A milling unit's holder and the plate that bears its depth screw are tied together above the motor. This is the upper tie. Datum: the spindle's axis, z up, y back from the holder's flange.

- Holder and plate: tops at z 65, 34 wide, with M5 threads at x ±7.5, y 8, 27 and 185.5. Between them is a free span of 145 mm.
- A steel key on the motor, 9.7 wide and 29.9 long with round ends, rises to z 69 at x 5.5. It travels 20 mm, from y 134–164 forward, and must be guided sideways and stopped at both ends. It keeps the unit from turning against 17 N m.
- A depth scale, 16 × 50, lies beside the key, with M4 screws at x −7, y 119 and 159.
- A side cover rests on a face at x 24, with M4 screws at z 58, y 16 and 175.
- Motor bolts rise left of x −29.
- The motor's own bracket, which bears the key and travels with it, reaches up to z 60 and right to x 18.
- 300 a year.

The tie also serves as guide, stop and mounting face, so one bent angle of S235 steel does it all. It is laser-cut, bent, tapped and zinc-plated. The cover's two holes end only about 2 mm from the bend, which would pull them oval, so they are drilled after bending.

The thickness is 4 mm, which gives the M4 screws of scale and cover a full diameter of thread without nuts. The flat top runs from x −18 to 24, clear of the motor's bolts. The leg, down to z 52, stiffens the free span and gives the cover its face.

A slot of 10 × 50 mm guides the key with 0.3 mm of play and stops it after 20.1 mm. The 17 N m acts 67 mm below the slot, so its side takes 17 / 0.067 = 254 N. On 20 × 4 mm of flat contact that is only 3 MPa.

The model, in FreeCAD:

```python
"""Upper bracket. The angle that ties the mounting plate to the holder, above the motor.

The origin is on the spindle's axis, z up. Here y runs forward, and the back of the holder's flange is at y -46.
"""

import math

import FreeCAD as App
import Part
from FreeCAD import Vector

DEPTH = 20
SIDES = (1, -1)  # right, left
HOLDER_Z = 65
HOLDER_WING = -46
HOLDER_BACK = -80
PLATE_BACK = -238
BRACKET_T = 4
BRACKET_X = 24
POINTER, POINTER_LENGTH = (5.5, -195), 30
HANGER_Y = -54

BRACKET_YS = (PLATE_BACK + 6.5, HOLDER_BACK + 7, HANGER_Y)
UPPER_SCREWS = [(s * 7.5, y) for y in BRACKET_YS for s in SIDES]
VENT_SCREWS = [(y, 58) for y in (-221, -62)]
SCALE_SCREWS = [(-7, y) for y in (-205, -165)]

top = HOLDER_Z + BRACKET_T
inside = 0.8 * BRACKET_T
outside = inside + BRACKET_T

front = HOLDER_WING - 0.5
bend = Vector(BRACKET_X - outside, front, top - outside)
diagonal = Vector(math.sqrt(0.5), 0, math.sqrt(0.5))

p1 = Vector(BRACKET_X, front, 52)
p2 = bend + Vector(outside, 0, 0)
p3 = bend + Vector(0, 0, outside)
p4 = Vector(-18, front, top)
p5 = Vector(-18, front, HOLDER_Z)
p6 = bend + Vector(0, 0, inside)
p7 = bend + Vector(inside, 0, 0)
p8 = Vector(BRACKET_X - BRACKET_T, front, 52)

profile = Part.Wire([
    Part.LineSegment(p1, p2).toShape(),
    Part.Arc(p2, bend + diagonal * outside, p3).toShape(),
    Part.LineSegment(p3, p4).toShape(),
    Part.LineSegment(p4, p5).toShape(),
    Part.LineSegment(p5, p6).toShape(),
    Part.Arc(p6, bend + diagonal * inside, p7).toShape(),
    Part.LineSegment(p7, p8).toShape(),
    Part.LineSegment(p8, p1).toShape(),
])
bracket = Part.Face(profile).extrude(Vector(0, PLATE_BACK - front, 0))

holes = [
    Part.makeCylinder(5.5 / 2, BRACKET_T, Vector(x, y, HOLDER_Z))
    for x, y in UPPER_SCREWS
]
holes += [
    Part.makeCylinder(4 / 2, BRACKET_T, Vector(BRACKET_X - BRACKET_T, y, z), Vector(1, 0, 0))
    for y, z in VENT_SCREWS
]
holes += [
    Part.makeCylinder(4 / 2, BRACKET_T, Vector(x, y, HOLDER_Z))
    for x, y in SCALE_SCREWS
]

slot_r = 10 / 2
slot_end = (POINTER_LENGTH + DEPTH) / 2
slot_side = slot_end - slot_r
center = Vector(POINTER[0], POINTER[1] + DEPTH / 2, HOLDER_Z)

s1 = center + Vector(slot_r, -slot_side, 0)
s2 = center + Vector(slot_r, slot_side, 0)
s3 = center + Vector(-slot_r, slot_side, 0)
s4 = center + Vector(-slot_r, -slot_side, 0)

outline = Part.Wire([
    Part.LineSegment(s1, s2).toShape(),
    Part.Arc(s2, center + Vector(0, slot_end, 0), s3).toShape(),
    Part.LineSegment(s3, s4).toShape(),
    Part.Arc(s4, center + Vector(0, -slot_end, 0), s1).toShape(),
])
slot = Part.Face(outline).extrude(Vector(0, 0, BRACKET_T))

result = bracket.cut(holes + [slot])
Part.show(result)
```
